A robot's head, 0.7 kg, turns on a hollow shaft in two ball bearings. This part is the visible neck that houses them.

Datum: the seat below the neck, on its axis.

- Seat: a bore 30.5 mm across and 3.5 mm deep, with M3 threads at (±16, ±16) mm.
- Bearings: two of size 6803 (17 × 26 × 5 mm), with a 20 mm spacer between them. They are assembled on the shaft first and drop in from above.
- Shaft: 19.5 mm across below the lower bearing, then a foot 22 mm across from 5 mm below the datum down. The foot goes through the neck from above.
- The head's underside turns 37.5 mm above the seat. Body covers leave a 37 mm hole round the neck.
- Loads: 15 N sideways, 134 mm up; and 80 N upward, should someone lift the robot by its head.
- Two a year.

Both bearings must share one axis, so their seat is a single 26.01 mm bore, turned in one pass from the top of the bar. It starts 3 mm above the datum, on a shoulder with a 23 mm throat that lets the shaft's 22 mm foot through. The bearing centres are 25 mm apart. A push of 15 N, 116 mm above their middle, loads the upper one with 15 × (116 + 12.5) / 25 = 77 N and the lower one with 15 × (116 − 12.5) / 25 = 62 N, which is little for a 6803.

Against lifting, a snap ring sits in a 27 mm groove above the upper bearing. Its 0.5 mm ledge has some 40 mm², so 80 N gives 2 MPa.

Outside, the neck is 36 mm across, which leaves a 5 mm wall and clears the covers, and 36 mm high, which clears the head. The 54 mm flange has room for the screw heads beside the tube, and a 30 mm pilot centres it. The material is 6061-T6 bar.

The part in build123d (millimetres):

```python
"""Neck."""

from build123d import *

NECK_D = 36
NECK_H = 36
NECK_FLANGE_D, NECK_FLANGE_T, NECK_PILOT_D, NECK_PILOT_L, NECK_THROAT_D = 54, 4, 30, 3, 23
NECK_HOLES = [(x, y) for x in (-16, 16) for y in (-16, 16)]
BEARING_D = 26
BEARING_W = 5
BEARING_SEAT = 3
SEAT_D = BEARING_D + 0.01
SPACER_L = 20
BEARING_TOP = BEARING_SEAT + 2 * BEARING_W + SPACER_L
RING_GROOVE_D = 27
RING_GROOVE_W = 1.3
RING_FLOAT = 0.1
CLEAR = {2.2: 2.4, 2.5: 2.8, 3: 3.4, 3.5: 4, 4: 4.5, 5: 5.5}  # clearance holes by screw
CUT = Mode.SUBTRACT


def rounds(points, d, z, mode=Mode.ADD, on=Plane.XY):
    """Bosses or holes of diameter d at points of a plane, between two heights."""
    with Locations(*[on.location * Pos(x, y, sum(z) / 2) for x, y in points]):
        Cylinder(d / 2, abs(z[1] - z[0]), mode=mode)


def half_section(points):
    """A profile of radius and height, to revolve about z."""
    with BuildSketch(Plane.XZ) as profile:
        Polygon(*points, align=None)
    return profile.sketch


RING_Z = BEARING_TOP + RING_FLOAT

r, flange, pilot, seat, throat = NECK_D / 2, NECK_FLANGE_D / 2, NECK_PILOT_D / 2, SEAT_D / 2, NECK_THROAT_D / 2
with BuildPart() as neck:
    revolve(half_section([(throat, -NECK_PILOT_L), (pilot - 0.5, -NECK_PILOT_L), (pilot, 0.5 - NECK_PILOT_L), (pilot, 0), (flange, 0),
                          (flange, NECK_FLANGE_T - 0.5), (flange - 0.5, NECK_FLANGE_T), (r, NECK_FLANGE_T), (r, NECK_H - 0.5), (r - 0.5, NECK_H),
                          (seat + 0.5, NECK_H), (seat, NECK_H - 0.5), (seat, BEARING_SEAT), (throat, BEARING_SEAT)]), Axis.Z)
    rounds([(0, 0)], RING_GROOVE_D, (RING_Z, RING_Z + RING_GROOVE_W), CUT)
    rounds(NECK_HOLES, CLEAR[3], (0, NECK_FLANGE_T), CUT)

result = neck.part
```
